Closes one long side of an outdoor robot's welded chassis box. Positions are (distance from the robot's middle, height above ground) in mm.

- Floor: top at 308, underside at 302 (305 between ±230), ends at ±411. Payload supports butt against the plate at ±96 and ±238.
- Deck: top at 380, lying inboard; its cut edge must be hidden.
- Outer guard: covers the plate, with corners at (±431, 393), (±441, 337), (±424, 302), (±162, 302) and (±149, 253). Six M5 screws enter from outside at (±350, 338), (±171, 368) and (±122, 283); nobody can hold a nut behind.
- Steering housings' enclosures: pass through at ±300, 72 wide, from 302 to 361 high.
- Lamp leads: grommets for 8 mm holes at (±384, 353).
- Battery cover: ears outward of ±138 up to 301; between them it ends at 262.
- Load: 736 N over the four supports, carried at ±300.
- 400 a year, in rain.

The plate is a flat web with many holes, so I laser-cut it from 3 mm S235, which welds readily to the floor and supports. Powder coating after welding protects it from the rain. Outside ±134 mm it is 85 mm deep, from 302 to 387 mm. The payload bends it there with at most 368 N × 166 mm - 184 N × 104 mm = 42 N m: 42,000 / (3 × 85² / 6) = 12 MPa.

The top stands 7 mm above the deck and hides its edge, yet stays 6 mm below the guard's top. Between ±134 mm the plate drops to 270 mm to reach the two lower guard screws, and passes between the battery cover's ears with 4 mm each side.

Three millimetres is thin for an M5 thread, so the six guard holes are 6.4 mm for self-clinching nuts. The windows at ±300 mm are open at the bottom, 73 mm wide and 59.5 mm high. They leave a 25.5 mm strip above. At the window's edge, 36.5 mm from the wheel's axis, it sees 368 × 36.5 / (3 × 25.5² / 6) = 41 MPa, still low for S235. Two 8 mm holes take the lamp grommets.

If the windows were exactly as large as the steering housings' enclosures, 72 mm by 59 mm, the least error in cutting, bending or welding would keep the parts from going together. So they leave a gap of 0.5 mm at each side and above. Stitch welds bridge this gap, and seam sealer shuts it against the rain before the powder coating.

The part in build123d (millimetres):

```python
"""Side plate, drawn lying flat: x along the robot, y the height above ground, z outward from the inner face."""

from build123d import *

WHEELBASE = 600
AXLE_X = WHEELBASE / 2
FLOOR_Z = 302
FLOOR_TOP = 308
CLINCH_HOLE = {4: 5.4, 5: 6.4, 6: 8.7}  # self-clinching nuts, where the sheet is too thin to tap
PLATE_T = 3
THIN_T = 2
AXLE_PLATE_T = FLOOR_TOP - FLOOR_Z
AXLE_EAR = (36, 47)  # the floor's tongue under each steering housing: half width, reach past the steering axis
SIDE_OUTLINE = [(426, 387, 14), (435, 338, 3), (420, FLOOR_Z, 0), (134, FLOOR_Z, 0), (134, 270, 6)]
POCKET_H = 51  # wall height of the steering housing's enclosure, from the floor's top to the underside of its roof
WINDOW_GAP = 0.5  # at each side of the enclosure and above it, for errors in cutting, bending and welding
LAMP_LEAD = (384, 353)
LEAD_D = 8
GUARD_SCREWS = [(s * x, z) for s in (-1, 1) for x, z in ((350, 338), (171, 368), (122, 283))]


def both_sides(half):
    """A whole outline from its half on the +x side."""
    return half + [(-p[0], *p[1:]) for p in reversed(half)]


def outline(points, plane=Plane.XY):
    """A sketch through corners (x, y) or (x, y, radius)."""
    with BuildSketch() as sketch:
        with BuildLine():
            Polyline([p[:2] for p in points], close=True)
        make_face()
        for x, y, *r in points:
            if r and r[0]:
                fillet(sketch.vertices().sort_by_distance((x, y, 0))[0], r[0])
    return plane * sketch.sketch


SIDE_WINDOW = (2 * (AXLE_EAR[0] + WINDOW_GAP), AXLE_PLATE_T + POCKET_H + THIN_T + WINDOW_GAP)
LAMP_LEADS = [(s * LAMP_LEAD[0], LAMP_LEAD[1]) for s in (-1, 1)]

with BuildPart() as plate:
    with BuildSketch():
        add(outline(both_sides(SIDE_OUTLINE)))
        with Locations((-AXLE_X, FLOOR_Z), (AXLE_X, FLOOR_Z)):
            Rectangle(SIDE_WINDOW[0], 2 * SIDE_WINDOW[1], mode=Mode.SUBTRACT)
    extrude(amount=PLATE_T)
    with Locations(GUARD_SCREWS):
        Hole(CLINCH_HOLE[5] / 2)
    with Locations(LAMP_LEADS):
        Hole(LEAD_D / 2)

result = plate.part
```
